Where an arm leaves a drone's electronics bay, it passes a notch in a plastic cover, and this part shuts the gap against rain and hosing; the cover is lowered over it and lifted off for service. From the arm's axis, the arm is 47 mm wide and rises 29 mm in the middle and 28 mm at the sides, with 5 mm radii at its upper corners and square lower ones, and it stands on a plate 29 mm below. The plate ends about 2 mm past the seal's inner face, and a 5 mm wide sponge strip on its edge, flush with its top, carries on from there; the notch is open at the bottom, 57 mm wide at the plate and 54 mm at the top, and ends 32.5 mm above the axis. The cover's wall is 2 mm thick and leans inward by 3 degrees as it rises, and at one edge of the notch it already rounds into the cover's corner, 1 mm further in; 800 parts are needed a year.

The cover must press the seal without much force and release it again, which calls for closed-cell sponge. It has one constant thickness, so it is die-cut from sheet.

It is an arch, open below so that it drops over the arm. Its opening is 46.6 mm, slightly under the arm's width. The legs are 6.6 mm wide at the foot and taper to 4.6 at the shoulder, following the notch, and the top is 5.7 mm. The notch squeezes the legs by about a quarter, or up to about 40% at the cover's rounded corner, and the top by nearly 40% in the middle and over 20% at its sides. The feet are 1.2 mm too long, so they are crushed on the plate and its strip and leave no channel at the arm's lower corners.

Over the notch's height the leaning wall takes up 5.2 mm along the arm, and 6.2 mm in all with the rounded corner, which lies further in. A thickness of 10 mm keeps it on sponge all the way.

The part in OpenSCAD (millimetres):

```openscad
// Arm gasket, laid flat: the arm's axis is the z axis, and y points up.

$fn = 96;

BAY_H = 58; // twice the height of the arm's axis above the plate
GASKET_T = 10;
GASKET_ARM = [46.6, 28];
GASKET_WEBS = [6.6, 4.6, 5.7, 1.2];

w = GASKET_ARM[0] / 2;
top = GASKET_ARM[1];
foot = GASKET_WEBS[0];
shoulder = GASKET_WEBS[1];
web = GASKET_WEBS[2];
crush = GASKET_WEBS[3];

bottom = -BAY_H / 2 - crush;
inner_r = 5;
outer_r = 2;
eps = 0.01;

// Tapered outside, rounded at the shoulders and sharp at the feet
module outside() {
    hull() {
        offset(r = outer_r) offset(delta = -outer_r)
            polygon([
                [-w - foot, bottom],
                [w + foot, bottom],
                [w + shoulder, top + web],
                [-w - shoulder, top + web]
            ]);
        polygon([[-w - foot, bottom], [w + foot, bottom], [0, top]]);
    }
}

// Opening for the arm; its lower rounded corners lie below the feet
module opening() {
    low = bottom - inner_r - eps;
    offset(r = inner_r) offset(delta = -inner_r)
        translate([-w, low])
            square([2 * w, top - low]);
}

module plan() {
    difference() {
        outside();
        opening();
    }
}

linear_extrude(height = GASKET_T)
    plan();
```
